- Closes the front of a hydraulic cylinder, and guides and seals its rod.
- Datum: the barrel's front end; depths inward.
- Barrel: 65 mm outside; thread M58 × 1.5 down to 12.5 mm; smooth 55 mm bore from 17 mm on.
- An oil hole in the barrel begins at 25.5 mm and must stay open. The piston stops at 28.2 mm.
- Rod: 30 mm, hard-chromed. At full retraction its eye stands 15 mm in front of the barrel.
- Seals to house: rod seal 30 × 36 × 5.7; wiper 30 × 38 × 4, 6 mm over its lip; O-ring 49.6 × 3 with a 1.4 mm back-up ring.
- Pressure: 220 bar, which pushes the gland out with 37 kN.
- Mud on the rod; opened for resealing.
- 200 a year.

Ductile iron runs well against a chromed rod, so the gland guides it directly and needs no separate bush. It is turned from continuous-cast bar, with bore, spigot and thread cut in one chucking; that keeps the rod central in the barrel.

It reaches 25 mm into the barrel, just short of the oil hole. The inner 11 mm form a 54.9 mm spigot for the O-ring, in a 5.4 mm groove that also takes the back-up ring on the air side, where pressure would squeeze the rubber into the gap. The rod seal lies beneath it, with 7 mm of iron between the two grooves. Behind that, 15 mm of 30.1 mm bore guide the rod.

The thread comes next, then a 5 mm head that stops on the barrel and leaves 10 mm to the rod's eye. The wiper sits in the head behind a 36 mm mouth, so its lip stands out and pushes mud clear. Two 5 mm holes take a pin spanner.

The part in CadQuery (millimetres):

```python
"""Gland. z = 0 is its inner end and z points outward, so the barrel's front end lies at z = 25."""

import cadquery as cq

GLAND_THREAD = (58, 1.5, 56.5)
LEAD_IN = 1
BORE = 55
BARREL_D = 65
ROD_D = 30
SPIGOT_PLAY = 0.1
GLAND_IN, GLAND_SPIGOT, GLAND_HEAD, GLAND_BORE = 25, 11, 5, ROD_D + 0.1
GLAND_RING, ROD_SEAL, WIPER = (1.5, 5.4, 50.2), (3, 6.3, 36), (24.5, 4, 38)
WIPER_MOUTH = 36  # the wiper's lip stands out through it
SPANNER_R, SPANNER_D, SPANNER_DEPTH = 24, 5, 5
THREAD_RELIEF, RELIEF_UNDER = 3, 2.3


def half_section(*points):
    """A turned piece's half section from (diameter, z) corners."""
    return cq.Workplane("XZ").polyline([(d / 2, z) for d, z in points]).close()


def ring(bore, outside, start, length):
    """A ring about the z axis, or a disc if bore is 0."""
    section = cq.Workplane("XY", origin=(0, 0, start)).circle(outside / 2)
    if bore:
        section = section.circle(bore / 2)
    return section.extrude(length)


def drilled(d, depth):
    """The room that a hole down from z = 0 takes, with its drill point."""
    return half_section((0, 1), (d, 1), (d, -depth), (0, -depth - 0.3 * d)).revolve(360, (0, 0), (0, 1))


GLAND_L = GLAND_IN + GLAND_HEAD

spigot = BORE - SPIGOT_PLAY
part = half_section(
    (GLAND_BORE, 0),
    (spigot - LEAD_IN, 0),
    (spigot, LEAD_IN / 2),
    (spigot, GLAND_SPIGOT),
    (GLAND_THREAD[0], GLAND_SPIGOT + 1.5 * LEAD_IN),
    (GLAND_THREAD[0], GLAND_IN),
    (BARREL_D, GLAND_IN),
    (BARREL_D, GLAND_L - LEAD_IN),
    (BARREL_D - 2 * LEAD_IN, GLAND_L),
    (WIPER_MOUTH, GLAND_L),
    (WIPER_MOUTH, WIPER[0]),
    (GLAND_BORE, WIPER[0]),
).revolve(360, (0, 0), (0, 1))

part = part.cut(ring(GLAND_RING[2], BARREL_D, *GLAND_RING[:2]))
part = part.cut(ring(GLAND_THREAD[0] - RELIEF_UNDER, BARREL_D, GLAND_IN - THREAD_RELIEF, THREAD_RELIEF))
for start, width, root in (ROD_SEAL, WIPER):
    part = part.cut(ring(0, root, start, width))
for way in (1, -1):
    part = part.cut(drilled(SPANNER_D, SPANNER_DEPTH).translate((way * SPANNER_R, 0, GLAND_L)))

result = part
```
